One small plate does two jobs in the doors of an air shower, 18 times in a cabin or 4,500 a year. Sixteen sit in the open backs of the folded stainless door jambs, between two inner faces 67.6 mm apart. There an M6 screw comes through the neighbouring wall sheet, midway between those faces, and pulls that sheet against the plate. If somebody tugs at a locked door, one of them takes about 800 N along the jamb's depth. The other two lie inside a door's upright tube, flat on a wall 62.6 mm wide inside, with the M6 screw 26.3 from one side. Here the screw holds the lock's armature, which pulls with 1,500 N. The tube has 7 mm holes 22 above and below the screw, and 4 mm pins enter it 50 above and below. Nobody can reach behind either place after welding.

Since nobody can hold a nut there, the plate carries one. It is 3 mm 304, like the stainless sheet to which it is welded, laser cut, tumbled and passivated. Three millimetres would hold only three turns of an M6 thread, so the 8 mm hole is the pilot of a weld nut with five.

The length is 67.6, which bridges the jamb from face to face. In the tube the same piece stands upright. It covers the two 7 mm holes, through which it is plug welded, and ends 33.8 from the screw, well short of the pins.

It is 30 wide. Beside the hole 22 × 3 = 66 mm² is left, so 800 N along it make 12 MPa. In the tube it spreads the armature's pull over an area of the thin wall, and has room on both sides.

The part in FreeCAD (millimetres):

```python
"""Cleat. Carries a weld nut: across the open side of a jamb for its fixing screw, and inside the lock stile for the armature."""

import FreeCAD as App
import Part
from FreeCAD import Vector

FRAME_D = 70
FRAME_T = 1.2
CLEAT_W = 30
CLEAT_T = 3
CLEAT_HOLE = 8

length = FRAME_D - 2 * FRAME_T
plate = Part.makeBox(length, CLEAT_W, CLEAT_T, Vector(-length / 2, -CLEAT_W / 2, 0))
hole = Part.makeCylinder(CLEAT_HOLE / 2, CLEAT_T + 2, Vector(0, 0, -1))

result = plate.cut(hole)
Part.show(result)
```
